- Holds a bought hydraulic travel drive square to a welded track frame that works in mud.
- Measured from the sprocket axis and the drive's mounting face.
- Drive: flange 246 mm across, pilot 180 mm, twelve M14 threads on a 220 mm circle. The screws come from the inboard side.
- Bulkhead: its rear face is 228 mm forward of the axis. It is 20 mm thick and has two 20.4 mm square openings, 132 mm above and below the axis and centred 8 mm inboard of the mounting face.
- A guard strip wraps the rear, with an inside radius of 148 mm.
- Peak torque is 8,330 N m. The 40 kN chain pull acts 68 mm outboard of the mounting face.
- The frame warps in welding, but the sprocket must still line up with the chain.
- 300 are needed a year.

Welding will pull the plate out of square, so the face that matters is cut last. The blank is laser-cut from 20 mm S355 with only a small bore. After welding, a 250 mm seat is faced 2 mm deep, and the 180 mm pilot and twelve 15.5 mm holes are cut in the same set-up. That leaves 18 mm under the drive.

The outline is a half circle of 148 mm radius with straight sides, so it fills the guard. Two tongues, 20 mm wide and 18 mm long, enter the bulkhead and locate the plate; their tips are chamfered 2 mm.

On the bolt circle the peak torque makes 8,330 / 0.11 = 76 kN, or 6.3 kN at each screw. The chain pull adds a bending moment of 40 × 0.068 = 2.7 kN m. Four 6.6 mm holes outside the seat would screw a loose plate to a mill's table. They can't hold this one, which is milled after it is welded in: the frame is clamped instead, and the four holes can be left out.

The part in FreeCAD (millimetres):

```python
"""Drive plate. The drive's seat is at z = 0."""

import math

import FreeCAD as App
import Part
from FreeCAD import Vector

HOLD_D = 6.6  # holes for screwing a loose plate to a mill's table; not needed when it is milled on the welded frame
CLEAR = {8: 8.4, 12: 13.5, 14: 15.5, 16: 17.5}  # clearance holes
DRIVE_BOLT_D = 14
BEAM_REAR = 248
BULKHEAD_T = 20
TENON_W = 20
TENON_RISE = 132
DRIVE_PLATE_T = 20
DRIVE_PLATE_R = 148
DRIVE_SEAT_D, DRIVE_SEAT_DEEP = 250, 2  # faced on the welded frame
DRIVE_PILOT_D, DRIVE_BOLT_R, DRIVE_BOLTS = 180, 110, 12  # frame flange of a 6 t travel drive
DRIVE_HOLDS = [(x, y) for x in (90, 200) for y in (-120, 120)]
GUARD_L = BEAM_REAR - BULKHEAD_T
WAYS = (1, -1)


def drive_plate_outline(z):
    tip = GUARD_L + BULKHEAD_T - 2
    chamfer = 2
    points = [(0, DRIVE_PLATE_R), (GUARD_L, DRIVE_PLATE_R)]
    for way in WAYS:
        high = way * TENON_RISE + TENON_W / 2
        low = way * TENON_RISE - TENON_W / 2
        points += [
            (GUARD_L, high),
            (tip - chamfer, high),
            (tip, high - chamfer),
            (tip, low + chamfer),
            (tip - chamfer, low),
            (GUARD_L, low),
        ]
    points += [(GUARD_L, -DRIVE_PLATE_R), (0, -DRIVE_PLATE_R)]
    points = [Vector(x, y, z) for x, y in points]
    sides = Part.makePolygon(points)
    arc = Part.Arc(points[-1], Vector(-DRIVE_PLATE_R, 0, z), points[0]).toShape()
    return Part.Face(Part.Wire(sides.Edges + [arc]))


def hole(diameter, x=0, y=0):
    bottom = DRIVE_SEAT_DEEP - DRIVE_PLATE_T
    return Part.makeCylinder(diameter / 2, DRIVE_PLATE_T + 2, Vector(x, y, bottom - 1))


plate = drive_plate_outline(DRIVE_SEAT_DEEP).extrude(Vector(0, 0, -DRIVE_PLATE_T))
plate = plate.cut(Part.makeCylinder(DRIVE_SEAT_D / 2, DRIVE_SEAT_DEEP))

holes = [hole(DRIVE_PILOT_D)]
for i in range(DRIVE_BOLTS):
    angle = 2 * math.pi * i / DRIVE_BOLTS
    holes.append(hole(CLEAR[DRIVE_BOLT_D], DRIVE_BOLT_R * math.cos(angle), DRIVE_BOLT_R * math.sin(angle)))
for x, y in DRIVE_HOLDS:
    holes.append(hole(HOLD_D, x, y))

result = plate.cut(holes)
Part.show(result)
```
